For transport, the overhanging arm of a machining centre rests on a steel prop with two posts. Each post needs a pad that reaches sideways under the arm's nose.

Datum: post's centre.
- The post is a 70 × 70 mm steel tube with 4 mm walls; the pad is welded on its top. The post's length is cut to suit the pad, which may be up to 20 mm thick.
- The nose's flat underside begins 55 mm inward of the centre. At least 50 mm of it should be supported.
- A solid steel cap, 100 mm in diameter, is welded on the pad over the post's centre, and keeps the nose from sliding off.
- Load: 5 kN on each pad, on the part under the nose.
- Used outdoors and on lorries. 120 a year.

Past the post's wall the pad is a short cantilever, and that sets its thickness. It reaches 110 mm inward, so 55 mm lies under the nose. The load's middle is 82 mm from the post's centre and 47 mm from its wall. With 110 mm width and 10 mm thickness, 5,000 × 47.5 / 1,833 = 130 MPa, against a yield of 235 MPa for S235. At 6 mm it would reach 360 MPa and bend.

The width of 110 mm leaves 5 mm round the cap for its weld. On the outside the pad extends 65 mm, which gives the cap and the post's weld room there too.

It is laser-cut from 10 mm plate with 10 mm corner radii, so there are no sharp corners at hand height. It has no holes, since post and cap are both welded, and one shape serves both posts when turned round.

CAD program (build123d, mm):

```python
"""Prop pad. Reaches inward under the arm's nose."""

from build123d import *

X, Y, Z = Vector(1, 0, 0), Vector(0, 1, 0), Vector(0, 0, 1)
PROP_PAD_T = 10


def outline(corners, radius=0):
    with BuildSketch() as face:
        Polygon(*corners, align=None)
        if radius:
            fillet(face.vertices(), radius)
    return face.sketch


def along(axis, sketch, limits, mode=Mode.ADD):
    """Extrudes a sketch between limits on an axis; it is drawn in (y, z), (x, z) or (x, y)."""
    plane = Plane.YZ if axis == X else Plane.XZ if axis == Y else Plane.XY
    extrude(Pos(axis * min(limits)) * (plane * sketch), amount=abs(limits[1] - limits[0]), dir=axis, mode=mode)


with BuildPart() as pad:
    along(Z, outline([(-110, -55), (65, -55), (65, 55), (-110, 55)], 10), (0, PROP_PAD_T))

result = pad.part
```
